Design the tread for the drive wheel of an indoor robot that carries a tonne over sealed concrete at up to 1.6 m/s. It goes on a steel hub 184 mm across and 50 mm wide, whose rim has three grooves 6 mm wide and 1.5 mm deep, one in the middle and one 14 mm to each side. The axle runs 100 mm above the floor. One wheel carries up to 2.5 kN, drives with up to 120 N m and is scrubbed sideways whenever the robot turns on the spot. It must not come loose from the rim. Yearly need: 600.

The axle height and the hub leave a tread 8 thick, 200 across and as wide as the rim. It has to grip concrete, carry 2.5 kN on that thin layer and stand scrubbing, so I choose a thermoplastic polyurethane of 93 Shore A.

It is injected straight onto the hub, which stands blasted and primed in the mould. A loose tyre would rely on its stretch to pass on torque; here the whole rim is bonded. At 120 N m the bond sees 1,300 N over 28,900 mm², or 0.05 MPa on average.

The material also fills the three grooves. They lock the tread against sideways scrub even where the bond has begun to lift.

Both outer edges are rounded to 4, so that they do not tear when the wheel turns on the spot. The mould parts at the wheel's middle, which leaves both rounded edges free to release.

The part in CadQuery (millimetres):

```python
"""Tyre. Polyurethane of 93 Shore A, moulded onto the hub's blasted and primed rim and into its grooves."""

import cadquery as cq

WHEEL_D = 200
WHEEL_W = 50
TREAD = 8
RIM_GROOVES, RIM_GROOVE_W, RIM_GROOVE_DEPTH = (-14, 0, 14), 6, 1.5
AXLE_Z = WHEEL_D / 2

HUB_D = WHEEL_D - 2 * TREAD

ribs = (
    cq.Workplane("XZ")
    .pushPoints([(HUB_D / 2, z) for z in RIM_GROOVES])
    .rect(2 * RIM_GROOVE_DEPTH, RIM_GROOVE_W)
    .revolve(360, (0, 0), (0, 1))
)

tyre = (
    cq.Workplane("XY")
    .cylinder(WHEEL_W, AXLE_Z)
    .edges("%CIRCLE")
    .fillet(4)
    .faces(">Z")
    .workplane()
    .hole(HUB_D)
    .union(ribs)
)

result = tyre
```
